- Where it goes: between a small quadcopter's circuit board and the pouch battery strapped beneath it.
- What it does: stops the battery rattling, and keeps the soft pouch off the hard board.
- Battery: 20 x 45 x 7.5 mm, 13 g, edges rounded to 1.2 mm, centred under the board. A strap draws it upward with about 9 N until its top is 0.7 mm below the board.
- Surround: an opening of 20.6 x 45.6 mm, also centred.
- Load: the strap's pull, and 2.6 N more from the battery when the aircraft lands upside down at 20 g.
- Pupils change the battery often; this part must stay behind on the board.
- 200 a year.

A soft, flat spacer that stays on the board points to self-adhesive foam, cut from sheet.

The gap is 0.7 mm, so I take 1 mm foam. The strap squeezes it by 0.3 mm, and that keeps the battery tight.

The flat of the battery's top, inside its rounded edges, is 17.6 x 42.6 mm. A pad of 18 x 42 mm covers nearly all of it and spreads the strap's pull and the landing load to 11.6 N / 756 mm², about 15 kPa, which is gentle on a pouch. It also leaves 1.3 mm and 1.8 mm to the walls of the opening, so it needn't be placed exactly. The corners have a 2 mm radius. There are no holes, so no inner edge presses into the pouch.

The model, in build123d:

```python
"""Battery pad."""

from build123d import *

PAD_T = 1
PAD_L = 18
PAD_W = 42
PAD_R = 2

with BuildPart() as pad:
    with BuildSketch():
        RectangleRounded(PAD_L, PAD_W, PAD_R)
    extrude(amount=PAD_T)

result = pad.part
```
